This blade cuts the foil below a bottle's lip and folds into the back of a corkscrew's handle. Datum: its pivot, blade open toward −x, cutting side toward +y.
- Pivot: 2.9 mm pin, in a gap of 2.05 mm
- A spring bar presses with about 70 N along y = −3.5 and must hold the blade both open and folded, 172 degrees apart
- The bar's end face, at x = −3.4 from y −3.5 to −6, can stop the open blade
- Handle's back edge: 5.1 mm from the pivot; the folded blade may stand 5 mm out of it
- When folded, a 2.3 mm peg crosses the slot 24 mm from the pivot, level with it to 0.3 mm
- Cutting force: 30 N, 22 mm from the pivot
- A fingernail opens it with 5 to 15 N
- 200,000 a year, dishwasher safe

A blade needs hardness and must not rust, so it is 420 stainless, 2 mm thick, blanked soft, hardened to 52 HRC and ground afterwards.

The tang has two parallel flats, each 3.5 mm from the pivot, one facing the spring in each rest position. The round end between them reaches 4.3 mm and lifts the spring by 0.8, which makes the snap. A shoulder at x = −3.5 butts on the bar's end when open; 30 N at 22 mm puts about 140 N on it.

The edge is a concave arc of 22 mm radius. It draws the foil in, and when folded it arches over the peg with about 0.35 mm to spare. The upper face is ground flat at 8.5 degrees. Fourteen hollows, ground from the lower face at 25 degrees, bring the edge to sharp teeth.

The spine stands 3.9 mm out of the folded handle. The nail nick lies 18 mm from the pivot, where an estimated 195 Nmm of snap and friction takes 11 N.

The part in CadQuery (millimetres):

```python
"""Knife."""

from math import cos, radians, sin, tan
import cadquery as cq

PIVOT_HOLE = 3
KNIFE_T, SPINE = 2, 5.9
TANG, SHOULDER = 3.5, 3.5  # from the pivot to the tang's flats and to its stop
EDGE_CENTRE, EDGE_ARC = (-20.6, 24.1), 22
KNIFE = [(-SHOULDER, -TANG, 0.5), (2.7, -TANG, 1), (4.9, 0, 4), (2.7, TANG, 1), (-3, TANG, 3), (-6.6, 3.2, 3), (-10.2, 4.6, 2),
         (-23.4, -0.9, EDGE_ARC), (-33.6, 6.2), (-30.4, 0.6, 20), (-24.8, -SPINE, 8), (-SHOULDER, -SPINE, 0.5)]
BEVEL, BEVEL_AT = 8.5, (-15.2, -5.3)  # flat grind on the upper face, and the corner where it runs out
WHEEL_LEAN, WHEEL_TIP, WHEEL_R, WHEEL_SIZE = 10, 60, 1.7, (30, 10)  # the wheel's round corner curves the run-out
WHEEL = (
    cq.Location((*BEVEL_AT, KNIFE_T / 2))
    * cq.Location((0, 0, 0), (1, 0, 0), -BEVEL)
    * cq.Location((0, 0, 0), (0, 0, 1), WHEEL_LEAN)
    * cq.Location((0, 0, 0), (1, 0, 0), -WHEEL_TIP)
)
TEETH, FIRST_TOOTH, TOOTH_STEP, TOOTH_R, TOOTH_DEPTH, TOOTH_BEVEL = 14, -74, -3.5, 0.9, 0.25, 25  # ground from the lower face
NICK_AT, NICK = (-17.5, -4), (9, 1.2, 0.4)  # nail nick on the lower face


def profile(corners):
    """A flat face from corners (x, y) or (x, y, radius)."""
    points = [c[:2] for c in corners]
    sketch = cq.Sketch().polygon(points + points[:1])
    for x, y, *radius in corners:
        if radius:
            sketch = sketch.vertices(cq.selectors.NearestToPointSelector((x, y, 0))).fillet(radius[0]).reset()
    return sketch


def gullets():
    """The centre of the hollow between each two teeth, level with the ground face."""
    reach = EDGE_ARC + TOOTH_DEPTH - TOOTH_R
    for n in range(TEETH):
        angle = radians(FIRST_TOOTH + n * TOOTH_STEP)
        x, y = EDGE_CENTRE[0] + reach * cos(angle), EDGE_CENTRE[1] + reach * sin(angle)
        yield x, y, KNIFE_T / 2 - (y - TOOTH_R - BEVEL_AT[1]) * tan(radians(BEVEL))


knife = (
    cq.Workplane("XY")
    .placeSketch(profile(KNIFE).circle(PIVOT_HOLE / 2, mode="s"))
    .extrude(KNIFE_T / 2, both=True)
)

wheel_face = (
    cq.Sketch()
    .push([(WHEEL_R - WHEEL_SIZE[0] / 2, -WHEEL_SIZE[1] / 2)])
    .rect(*WHEEL_SIZE)
    .reset()
    .vertices()
    .fillet(WHEEL_R)
    .reset()
)
wheel = cq.Workplane(cq.Plane(WHEEL)).placeSketch(wheel_face).extrude(16, taper=WHEEL_TIP - 90)
knife = knife.cut(wheel)

for x, y, z in gullets():
    height = KNIFE_T / 2 + z + TOOTH_R * tan(radians(TOOTH_BEVEL))
    cone = cq.Solid.makeCone(height / tan(radians(TOOTH_BEVEL)), 0, height, cq.Vector(x, y, -KNIFE_T / 2))
    knife = knife.cut(cq.Workplane(obj=cone))

nick = cq.Workplane("XY", origin=(*NICK_AT, -KNIFE_T / 2)).box(*NICK, centered=(True, True, False))
knife = knife.cut(nick)

result = knife
```
